An ultrasonic fork has a hollow arm on each side of a paper web. This piece closes the arm that faces away from the beam, where people brush past and sometimes lean.

- Arm's rim: 94 long, 42 wide, with corner radii of 3 at the heel and 8 at the tip. The piece should end flush with it.
- Threads: four M3 in the rim, 8 deep. From the heel's edge and the middle line: two at 14, 15.5 to each side; two at 88.5, 15 to each side.
- A 1 mm gasket lies in a recess 0.75 deep inside the screws; the rim itself is flat metal.
- The hollow behind is 37 wide.
- Load: 200 N from a hand.
- Nothing may catch cloth or sleeves.
- Wiped down wet; IP54 is wanted.
- Needed: 480 a year.

A flat plate is enough, because the gasket's recess is in the arm. It is cut by laser from 3 mm 6061-T6 to the arm's own outline, then its edge and countersinks are milled, and it is painted.

The inner face stays plain, so the plate bears on the metal rim, and the screws cannot squeeze the gasket beyond 25 %.

The 3 mm suits the screws: an M3 countersink takes 1.7 mm and leaves 1.3 mm of straight hole below it. It also suits the hand. Taken as a strip 37 mm wide over the 37 mm hollow, 200 N in the middle gives 33 MPa.

Countersunk heads lie flush and the outer edge is rounded by 1 mm, so neither cloth nor a sleeve finds an edge to catch on.

The model, in build123d:

```python
"""Outer lid. y counts from a line 4 mm inside the heel's edge, z from the middle line; the outer face looks to -x."""

from build123d import *

CLEAR = {2.5: 2.9, 3: 3.4, 4: 4.5, 5: 5.5, 6: 6.6}
SINK = 2.24  # ISO 10642 head, times the thread
FORK_H = 42
HEEL_Y = -4
TIP_Y = 90
HEEL_R = 3
TIP_R = 8
LID_T, LID_EDGE_R = 3, 1
LID_SPOTS = [(10, -15.5), (10, 15.5), (84.5, -15), (84.5, 15)]
LEFT = Rot(0, -90, 0)
BELOW = (Align.CENTER, Align.CENTER, Align.MAX)


def on_x(x, spots, dy=0, dz=0):
    """Spots (y, z) on the face at x."""
    return [(x, y + dy, z + dz) for y, z in spots]


def hole(spots, face, d, depth):
    with Locations(*[Pos(*spot) * face for spot in spots]):
        Cylinder(d / 2, depth, align=BELOW, mode=Mode.SUBTRACT)


def sunk(spots, face, d, rim_d, depth):
    """A hole with a 90 degree countersink."""
    hole(spots, face, d, depth)
    with Locations(*[Pos(*spot) * face for spot in spots]):
        Cone(d / 2, rim_d / 2, (rim_d - d) / 2, align=BELOW, mode=Mode.SUBTRACT)


def countersunk(spots, face, size, depth):
    sunk(spots, face, CLEAR[size], SINK * size, depth)


def span(u0, u1, v0, v1, radius=0, mode=Mode.ADD):
    """A rectangle between its four sides."""
    with Locations(((u0 + u1) / 2, (v0 + v1) / 2)):
        if radius:
            RectangleRounded(abs(u1 - u0), abs(v1 - v0), radius, mode=mode)
        else:
            Rectangle(abs(u1 - u0), abs(v1 - v0), mode=mode)


def arm_outline():
    with BuildSketch() as outline:
        span(HEEL_Y, TIP_Y, -FORK_H / 2, FORK_H / 2)
        fillet(outline.vertices().group_by(Axis.X)[-1], TIP_R)
        fillet(outline.vertices().group_by(Axis.X)[0], HEEL_R)
    return outline.sketch


with BuildPart() as lid:
    extrude(Plane.YZ * arm_outline(), amount=-LID_T)
    fillet(lid.faces().sort_by(Axis.X)[0].edges(), LID_EDGE_R)
    countersunk(on_x(-LID_T, LID_SPOTS), LEFT, 3, LID_T)

result = lid.part
```
